The camera ball on our drone tilts on a motor at one side and a 6800 ball bearing (10 x 19 x 5) at the other. The bearing's side is a printed nylon cheek, too rough and too soft to hold a bearing directly. Make the part that goes between them, 60 a year.

From the cheek's inner face, going outward, the pocket is 23.6 mm in diameter and 7 mm deep. The bearing must sit flush with or just below that face. The printed pocket can be a few tenths off the tilt axis, and this joint has to absorb it during assembly.

A 10 mm shaft ends 5.5 mm into the pocket and turns with the inner ring, whose outside diameter is 12.9 mm. Camera wires leave through the hollow shaft and continue outward, so the middle must stay open. The load is at most 30 N. Expect -15 to 45 °C.

A bearing seat needs to be round and true, which turning gives at once. I make the cup from 6061-T6 bar: light, and much stiffer than the nylon round it.

The outside is 23 mm in diameter and 7 mm long. In the 23.6 mm pocket that leaves 0.3 mm all round. The cup is bonded with the bearing already on its shaft and the cheek screwed down, so the glue sets with the cup on the true axis.

The seat is bored to 19 H7 and 5.4 mm deep, which lets the 5 mm bearing sit flush with the face. A 0.3 mm chamfer leads it in. The wall round it is 2 mm.

Behind the bearing, a floor 1.6 mm thick has a 16 mm bore. That leaves a shoulder 1.5 mm wide behind the outer ring. It also clears the turning inner ring by about 1.5 mm all round, and lets the wires through.

The model, in build123d:

```python
"""Bearing cup."""

from functools import cache
from build123d import *

TILT_BEARING = (10, 19, 5)  # 6800


def turned(*outline):
    """A piece of revolution about z, from (radius, z) corners."""
    with BuildPart() as part:
        with BuildSketch(Plane.XZ):
            Polygon(*outline, align=None)
        revolve(axis=Axis.Z)
    return part.part


CUP_D, CUP_LENGTH, CUP_BORE = 23, 7, 16
CUP_SEAT = [(TILT_BEARING[1] / 2 + 0.31, 0), (TILT_BEARING[1] / 2 + 0.01, 0.3), (TILT_BEARING[1] / 2 + 0.01, TILT_BEARING[2] + 0.4),
            (CUP_BORE / 2, TILT_BEARING[2] + 0.4)]


@cache
def make_bearing_cup():
    """Gives the tilt bearing a true seat, 19 H7, in the sintered cheek."""
    return turned(*CUP_SEAT, (CUP_BORE / 2, CUP_LENGTH), (CUP_D / 2, CUP_LENGTH), (CUP_D / 2, 0))


result = make_bearing_cup()
```
